On a screwdriving head, two small slides hang on one 6 mm push rod: the driver's above and the nozzle's below. Between their lugs we need a part, fixed to the rod, that carries the upper one and limits the lower one.

Measure down the rod from the upper lug's underside, which rests on this part with 29 N. The lower lug's top is at 78 mm. On it stands a light spring, 11.5 mm outside and 9.9 mm inside, with a fitted length of 55 mm, which pushes the nozzle down. The lower lug may rise 25 mm and must then stop dead, with up to 86 N.

Both lugs have 6.6 mm holes round the rod, which is plain in this stretch. The part's place on the rod has to be adjustable at assembly. Stay within 15 mm of the axis. Quantity: 120 a year.

The heights fix two lengths. The head fills 78 - 55 = 23 mm between upper lug and spring. The spigot below it is 55 - 25 = 30 mm long, so the lower lug strikes its end after 25 mm.

I turn it from 303 stainless bar. The head is 16 mm in diameter: it gives the upper lug a broad seat round its 6.6 mm hole and covers the spring's 11.5 mm. The spigot is 9 mm, which guides the long, soft spring from inside with 0.45 mm of play all round.

A 6.1 mm bore lets the sleeve slide along the rod. An M5 set screw, halfway up the head, fixes it where the assembler wants it. The wall there is about 5 mm, so a 5 mm long screw is in thread for its whole length and doesn't stand out. The head's top edge and the spigot's end are chamfered.

The model, in OpenSCAD:

```openscad
// Stop sleeve. z points up the rod; z = 0 is the head's underside, where the spring bears, 23 mm below the upper lug's underside.

$fn = 96;

NOZZLE_LIFT = 25;
SPIGOT_D = 9;
DRIVER_PLATE_LUG = [195, 216];
NOZZLE_PLATE_LUG = [105, 117];
RETURN_SPRING_FITTED_LENGTH = 55;
STOP_D = 16;
STOP_BORE = 6.1;
STOP_HEAD = DRIVER_PLATE_LUG[0] - NOZZLE_PLATE_LUG[1] - RETURN_SPRING_FITTED_LENGTH;
eps = 0.01;

// Below z = 0; it guides a spring and ends its travel.
function spigot(length) = [
    [SPIGOT_D / 2 - 0.3, -length],
    [SPIGOT_D / 2, 0.3 - length],
    [SPIGOT_D / 2, 0]
];

STOP_SPIGOT = RETURN_SPRING_FITTED_LENGTH - NOZZLE_LIFT;

module sleeve() {
    difference() {
        rotate_extrude()
            polygon([
                [0, -STOP_SPIGOT],
                each spigot(STOP_SPIGOT),
                [STOP_D / 2, 0],
                [STOP_D / 2, STOP_HEAD - 0.5],
                [STOP_D / 2 - 0.5, STOP_HEAD],
                [0, STOP_HEAD]
            ]);
        translate([0, 0, -STOP_SPIGOT - eps])
            cylinder(d = STOP_BORE, h = STOP_SPIGOT + STOP_HEAD + 2 * eps);
    }
}

// M5 set screw, through the -Y wall into the bore
module set_screw() {
    translate([0, 0, STOP_HEAD / 2])
        rotate([90, 0, 0])
            cylinder(d = 5, h = STOP_D);
}

difference() {
    sleeve();
    set_screw();
}
```
